The lift of a robot head has its screw beside the guide rail, not in line with it. We need the link between the ball nut and the carriage.

Take the screw's axis and the nut's flange seat as datum; the nut's body points down. It is 24 mm in diameter and 30 mm long, and four M4 screws hold it on a 32 mm circle. The carriage is a 10 mm aluminium plate. Its front face is 16 mm behind the axis and reaches from 31 to 111 mm to the right of it. The guide's screws sit there in 6 mm counterbores, 58.5 and 83.5 mm to the right and 2 mm below the flange seat, and must stay reachable with the link in place.

We build 20 a year. The driver limits the lifting force to 200 N. The link must not slip on the carriage, as it sets the height of the probes over the wells.

The force acts beside the carriage, so this is an arm that must resist turning as well as lifting. I mill nut housing and arm from one block of 6061.

The arm lies flat on the carriage's front face, 10 mm thick and 30 mm high at its root. At the carriage's edge it bends with 200 N x 31 mm, and a section of 1,500 mm³ sees 4 MPa.

Three M6 screws hold it by friction: two at 42 mm, one at 80 mm. Their centre is 55 mm from the screw's axis, so the joint takes 11 N m, and the most loaded screw has to hold about 0.21 kN. Tightened to 7 N m it clamps with about 5.8 kN, which holds 0.58 kN even at a friction of 0.1. The spread of 38 mm is why the arm reaches 87 mm.

Beyond 53 mm its upper edge steps down by 6 mm, which leaves the guide's counterbores free by 1 mm.

The part in CadQuery (millimetres):

```python
"""Z nut bracket. Origin: on the screw's axis, in the flange's seat; x points to the right, y to the front and z down."""

import math
import cadquery as cq

PITCH = {2.5: 0.45, 3: 0.5, 4: 0.7, 5: 0.8, 6: 1, 8: 1.25, 10: 1, 12: 1, 12.5: 1.27, 12.7: 1.27, 16: 1}
CORE = {3: 2.5, 4: 3.3, 5: 4.2, 6: 5, 8: 6.8, 10: 9, 12: 11, 12.5: 11.4, 12.7: 11.5}
CLEAR = {3: 3.4, 4: 4.5, 5: 5.5, 6: 6.6, 8: 9}
LEAD_IN = 0.5
NUT_D = 24
NUT_L = 40
FLANGE_T = 10
NUT_PCD = 32
NUT_HOLES = [(NUT_PCD / 2 * math.cos(math.radians(a)), NUT_PCD / 2 * math.sin(math.radians(a))) for a in (45, 135, 225, 315)]
BRACKET_L, BRACKET_HALF = NUT_L - FLANGE_T, 16
Z_ARM, Z_ARM_T, Z_ARM_SCREWS = 87, 10, [(42, 7.5), (42, 22.5), (80, 18)]  # the arm ends 7 beyond its last screw
Z_ARM_ROOT, Z_ARM_STEP = 53, 6  # beyond its root the arm steps down, clear of the guide's screws
Y_BRACKET_HALF = 19


def nut_seat(body):
    """A bore with a lead-in, and the flange's threads."""
    bore_d = NUT_D + 0.2
    body = body.faces("<Z").workplane(origin=(0, 0, 0)).cskHole(bore_d, bore_d + 2 * LEAD_IN, 90)
    # A blind thread has its tap drill three pitches deeper.
    return (
        body.faces("<Z")
        .workplane(origin=(0, 0, 0))
        .pushPoints(NUT_HOLES)
        .cboreHole(CORE[4], 4, 8, depth=8 + 3 * PITCH[4])
    )


arm_plane = cq.Workplane("XZ", origin=(0, Z_ARM_T - BRACKET_HALF, 0))
arm = (
    arm_plane.moveTo(0, 0)
    .lineTo(Z_ARM_ROOT, 0)
    .lineTo(Z_ARM_ROOT, Z_ARM_STEP)
    .lineTo(Z_ARM, Z_ARM_STEP)
    .lineTo(Z_ARM, BRACKET_L)
    .lineTo(0, BRACKET_L)
    .close()
    .extrude(Z_ARM_T)
)
arm_holes = (
    cq.Workplane("XZ", origin=(0, Z_ARM_T - BRACKET_HALF, 0))
    .pushPoints(Z_ARM_SCREWS)
    .circle(CLEAR[6] / 2)
    .extrude(Z_ARM_T)
)

bracket = (
    cq.Workplane("XY")
    .box(2 * Y_BRACKET_HALF, 2 * BRACKET_HALF, BRACKET_L, centered=(True, True, False))
    .union(arm)
)
bracket = nut_seat(bracket).cut(arm_holes)

result = bracket
```
